Sheets are sometimes measured from the front of a shear, against small flip-up stops that slide along the support arms. This part is the body of such a stop.

- It runs in a T-slot 10 (DIN 650): neck 10 wide and 10 deep, room below it 16 wide and 7 high, floor 17 below the table top.
- Nothing may stand above the table except the pawl.
- The pawl is 4 thick and swings on a 3 mm pin, 6 below the table top. Its tail reaches 28 in front of the pin and rests on the slot's floor; its nose reaches 19 behind.
- The operator clamps the stop anywhere along the slot with a hexagon key from above, using an M5x16 set screw.
- A sheet pushes on the pawl with up to 200 N.
- Scale and dust fall into the slot.
- Five to a machine, 300 a year.

The T-slot gives the section: a foot 15 mm wide and 6 high under a neck 9.6 wide. That leaves 0.2 mm at each side of the neck, so the stop stays square, and more room round the foot for dirt. The top ends 0.5 mm below the table.

The block is 60 mm long, milled from C45 and blackened. A slot 4.2 mm wide takes the pawl. It goes right through to the bottom, because the pawl's tail must lie on the T-slot's floor, and it is open at the rear for the nose. Walls of 2.7 mm remain beside it and hold the 3 mm pin. At 200 N the pin sees only 14 N/mm² in double shear.

The M5 thread stands 39 mm in front of the pin, clear of the tail. Its screw presses on the slot's floor and lifts the foot against the lips, so clamping needs no second part.

The model, in FreeCAD:

```python
"""Stop block. The origin is the middle of the pawl's pin, 6 below the table top; y points to the rear, z up."""

import FreeCAD as App
import Part
from FreeCAD import Vector

PX = Vector(1, 0, 0)
PZ = Vector(0, 0, 1)
TABLE_Z = 920
SLOT_FLOOR = TABLE_Z - 17
SLOT_ROOF = TABLE_Z - 10
FLIP_Z = 914
FLIP_SCREW = -39
FLIP_NECK = 9.6
PAWL_SLOT = (4.2, (-29, 18))
FLIP_ENDS = (-48, 12)


def bar(x0, x1, y0, y1, z0, z1):
    return Part.makeBox(x1 - x0, y1 - y0, z1 - z0, Vector(x0, y0, z0))


def slot(width, start, end, z, depth):
    """A round-ended slot along y between two centres, sunk down from z."""
    r = width / 2
    a, b = Vector(-r, start, z), Vector(r, start, z)
    c, d = Vector(r, end, z), Vector(-r, end, z)
    outline = Part.Wire([
        Part.Arc(a, Vector(0, start - r, z), b).toShape(),
        Part.LineSegment(b, c).toShape(),
        Part.Arc(c, Vector(0, end + r, z), d).toShape(),
        Part.LineSegment(d, a).toShape(),
    ])
    return Part.Face(outline).extrude(Vector(0, 0, -depth))


floor, roof, top = (z - FLIP_Z for z in (SLOT_FLOOR, SLOT_ROOF, TABLE_Z))
block = bar(-7.5, 7.5, *FLIP_ENDS, floor + 1, roof)  # runs in T-slot 10
neck = bar(-FLIP_NECK / 2, FLIP_NECK / 2, *FLIP_ENDS, roof, top - 0.5)
block = block.fuse(neck).removeSplitter()
block = block.cut(slot(PAWL_SLOT[0], *PAWL_SLOT[1], top, top - floor))
block = block.cut(Part.makeCylinder(3 / 2, 10, Vector(-5, 0, 0), PX))
block = block.cut(Part.makeCylinder(5 / 2, top - floor, Vector(0, FLIP_SCREW, floor), PZ))

result = block.removeSplitter()
Part.show(result)
```
